A robot's front caster stands outboard of the arm that carries it, and this part bridges the two. Take the caster's swivel axis as datum, at the top of its plate. The plate has four M6 holes, 50 mm fore and aft by 74 across. The arm comes down from above with four M6 bolts on 34 x 18 mm, centred 39 mm inboard, and is 36 mm wide. Everything rocks by -2.9° to 4.1° about a shaft 60 mm behind and 12.5 below. It must pass a fixed block whose nearest corner is 35 mm behind and 58.6 inboard, and at the end of travel strike a Ø20 rubber buffer 40 ahead and 57 inboard. The wheel trails by 25 mm and brings up to 550 N. There's one on each side, 200 a year, indoors.

Both joints are flat and face each other, so a flat plate is enough: 8 mm S235, laser-cut, tapped and zinc-plated. The thickness gives the M6 screws from either side their thread, and no nuts are needed where a spanner wouldn't reach.

The worst load comes with the wheel swung outward, 46 mm beyond the arm's side. There 550 × 46 = 25 N m meet a section 86 mm long, and 25,300 / 917 = 28 MPa.

The plate measures 86 x 114 mm. Its inner front corner reaches over the buffer, so the plate itself is the stop. The inner rear corner would almost touch the fixed block. Rounded to R20, it clears the block's corner by 4 mm when level, which leaves room for the rocking. The other corners have R6.

All holes are tapped right through, so the same plate lies upside down on the other side.

CAD program (CadQuery, mm):

```python
"""Caster seat. It hangs under the rocker's arm; its inner front corner meets the arm's buffer, and its inner rear one is rounded to pass the pivot block. The left one lies upside down.
The right one is drawn: x points forward, y inboard and z up, and the origin lies 165 inboard of the caster's swivel axis, level with the top of the caster's plate."""

import cadquery as cq

CASTER_Y = 165
CASTER_BOLTS = (74, 50)
ROCKER_Y = 126
CASTER_SEAT_X, CASTER_SEAT_Y, CASTER_SEAT_T, CASTER_SEAT_RELIEF, ARM_BOLTS = (-34, 52), (98, 212), 8, 20, (34, 18)


def grid(spacing, x=0, y=0):
    """Four points about (x, y)."""
    return [(x + s * spacing[0] / 2, y + t * spacing[1] / 2) for s in (-1, 1) for t in (-1, 1)]


CASTER_SEAT_HOLES = grid(CASTER_BOLTS[::-1], 0, -CASTER_Y) + grid(ARM_BOLTS, 0, -ROCKER_Y)

(rear, front), (inner, outer) = CASTER_SEAT_X, CASTER_SEAT_Y
result = (
    cq.Workplane("XY", origin=(rear, -outer, 0))
    .box(front - rear, outer - inner, CASTER_SEAT_T, centered=False)
    .edges("|Z and (>X or <Y)")
    .fillet(6)
    .edges("|Z and <X and >Y")
    .fillet(CASTER_SEAT_RELIEF)
    .faces(">Z")
    .workplane(origin=(0, 0, 0))
    .pushPoints(CASTER_SEAT_HOLES)
    .hole(6)
)
```
